A toy dog's head is turned 9.5° each way by an upright shaft, which is to be designed here. From the top face of a sliding bar as datum: the bar's 3 mm pin, 2.8 mm high, moves 2.5 mm fore and aft on a line 15 mm beside the shaft's axis; 8.9 mm holes in the split housing guide the shaft at 3.6 to 6.8 mm and at 19.6 to 21.2 mm; and the head's cup has a 6.7 mm hexagon socket from 21.3 to 30.2 mm, closed by a 1.6 mm top with a 2.6 mm hole on the axis. The cup takes side loads on the housing, but an upward pull of 90 N on the head and up to 30 N from the pin reach this piece, of which 100,000 are needed a year.

The upward pull and the turning load are both modest, so one ABS moulding can be lever, shaft and coupling.

The lever is 2.8 mm thick and lies between the bar and the housing's roof. Its slot is 3.2 mm wide and lets the pin run between 14.5 and 15.7 mm from the axis; the pin needs 15 to 15.2. A collar 11.6 mm across at the shaft's foot is wider than the 8.9 mm hole, so the head can't be pulled out.

The shaft is 8.6 mm across and tapers slightly upward. Above the housing it becomes a 6.6 mm hexagon, which carries the torque: 30 N × 15 mm gives about 8 MPa there. A 1.9 mm pilot in its top takes a 2.3 × 8 mm tapping screw with 6.4 mm of thread, enough for 90 N. A core from below keeps the wall near 2.2 mm, so the thick shaft doesn't sink.

The part in FreeCAD (millimetres):

```python
"""Neck post. Drawn from the lever's underside, 0.3 mm above the sliding bar's top face; SLIDE_Z, ARM_Z, TURRET_TOP and CUP_TOP are heights above the floor."""

import math
import FreeCAD as App
import Part
from FreeCAD import Vector

NECK_ARM = 15
WALL = 1.6
DRAFT = 0.6
PLAY = 0.2
SCREW_L = 8
PILOT = 1.9
TURRET_TOP = 127
SLIDE_Z = 103.3
SLIDE_T = 2.5
SLIDE_PIN_D = 3
ARM_Z, ARM_T, ARM_W = SLIDE_Z + SLIDE_T + 0.3, 2.8, 7.6
POST_D = 8.6
POST_AF = 6.6
CUP_TOP = 137.6


def outline(x0, r0, x1, r1, width):
    """A flat face along x, width across, with an arc of radius r0 about x0 at its left end and r1 about x1 at its right."""
    y = width / 2
    left = x0 - math.sqrt(max(r0**2 - y**2, 0))
    right = x1 - math.sqrt(max(r1**2 - y**2, 0))
    edges = [
        Part.Arc(Vector(right, -y, 0), Vector(x1 + r1, 0, 0), Vector(right, y, 0)).toShape(),
        Part.LineSegment(Vector(right, y, 0), Vector(left, y, 0)).toShape(),
        Part.Arc(Vector(left, y, 0), Vector(x0 - r0, 0, 0), Vector(left, -y, 0)).toShape(),
        Part.LineSegment(Vector(left, -y, 0), Vector(right, -y, 0)).toShape(),
    ]
    return Part.Face(Part.Wire(edges))


def peg(d, z0, z1, draft=DRAFT):
    """A round boss or core pin, d across at z0, which narrows toward z1."""
    high = abs(z1 - z0)
    return Part.makeCone(d / 2, d / 2 - high * math.tan(math.radians(draft)), high, Vector(0, 0, z0), Vector(0, 0, z1 - z0))


def hexagon(across_flats, z):
    corner = across_flats / math.sqrt(3)
    points = [Vector(*at_angle(corner, 60 * k), z) for k in range(6)]
    return Part.makePolygon(points + points[:1])


def at_angle(radius, degrees):
    return radius * math.cos(math.radians(degrees)), radius * math.sin(math.radians(degrees))


shoulder, top = TURRET_TOP + 0.1 - ARM_Z, CUP_TOP - WALL - ARM_Z

arm = outline(-NECK_ARM - 0.3, ARM_W / 2, 0, POST_D / 2 + 1.5, ARM_W).extrude(Vector(0, 0, ARM_T))
pin_r = (SLIDE_PIN_D + PLAY) / 2
pin_slot = outline(-NECK_ARM - 0.7, pin_r, -NECK_ARM + 0.5, pin_r, 2 * pin_r).extrude(Vector(0, 0, ARM_T + 2))
pin_slot.translate(Vector(0, 0, -1))
arm = arm.cut(pin_slot)

top_af = POST_AF - 2 * (top - shoulder) * math.tan(math.radians(DRAFT))
head = Part.makeLoft([hexagon(POST_AF, shoulder), hexagon(top_af, top)], True, True)

post = arm.multiFuse([peg(POST_D, ARM_T, shoulder), head]).removeSplitter()
post = post.cut(peg(PILOT, top, top - SCREW_L + 0.5))
post = post.cut(peg(POST_D - 2.8 * WALL, 0, top - SCREW_L - 1.5))

result = post
Part.show(result)
```
